Three displays and three lamps shine through openings in an instrument's sheet-metal front, and this part seals those openings from behind against wet cloths and acid vapour; 200 a year. From the centre of the left window, with x to the right and y up, the windows are 45 × 23 mm at x 0, 75 and 150, the 3.5 mm lamp holes lie at x −20, 55 and 130, y −28, and key buttons 3.5 mm thick must move freely through at x 15, 90 and 165, y −31. A film on the front closes the metal's 9 mm key holes. Standoffs, in 4.2 mm holes, are at x −30 and 113.5, y −42 and 20, and the display glass is 1.2 mm behind the front's inner face.

Only 1.2 mm lies between the metal and the display glass. A 1 mm sheet leaves 0.2 mm for the adhesive and clearance, so a moulded pane with a rim wouldn't fit. Polycarbonate is clear and doesn't crack when someone presses on a window. It does bend: about 12 N in the middle of a window takes up the whole 0.2 mm, and the pane then pushes on the display glass, which stands on a single row of pins. Each glass therefore needs a firm foam pad in the 5 mm between it and its board.

One pane of 206 × 53 mm covers all six openings, which means one piece to place and one glue job in place of six. It overlaps the outer windows by 5.5 mm at the ends and 4.5 mm at the top, enough for a closed bead round each opening. Its upper edge stops 4 mm below the centre of the nearest standoff and its lower edge 5 mm above the other.

Three 5 mm holes let the key buttons through with 0.75 mm all round. The piece is flat and cut from sheet, with 2 mm corners, and needs no tool.

CAD program (build123d, mm):

```python
"""Window pane. Drawn in x and the distance up the face, with the left window's centre at (86, 67); its face at z = 1 is bonded to the metal all round each window and lamp hole."""

from build123d import *

def grid(xs, ys):
    return [(x, y) for x in xs for y in ys]


WINDOW_PITCH = 75
WINDOWS = [(86 + k * WINDOW_PITCH, 67) for k in range(3)]
KEY_PITCH = 19.3
KEY_ROW = 36
KEYS = [(x + 15, KEY_ROW) for x, _ in WINDOWS] + grid([299 + k * KEY_PITCH for k in range(4)] + [394], [KEY_ROW + k * KEY_PITCH for k in range(3)])
PANE, PANE_SIZE, PANE_T, PANE_HOLE = (161, 56.5), (206, 53), 1, 5  # it seals the windows and lamp holes from inside
UP = (0, 0, 1)
RIGHT = (1, 0, 0)
AFT = (0, 1, 0)
HIGH = (Align.CENTER, Align.CENTER, Align.MAX)


def at(x, y, z, axis=UP, turn=0):
    """A place whose z points along axis, turned about it."""
    return Plane((x, y, z), AFT if abs(axis[0]) > 0.5 else RIGHT, axis).location * Rot(0, 0, turn)


def on_top(points, z):
    return [at(x, y, z) for x, y in points]


def drill(places, d, depth):
    """Holes that run from each place along its -z."""
    with Locations(*places):
        Cylinder(d / 2, depth, align=HIGH, mode=Mode.SUBTRACT)


with BuildPart() as pane:
    with BuildSketch():
        with Locations(PANE):
            RectangleRounded(*PANE_SIZE, 2)
    extrude(amount=PANE_T)
    drill(on_top(KEYS[:len(WINDOWS)], PANE_T), PANE_HOLE, PANE_T)

result = pane.part
```
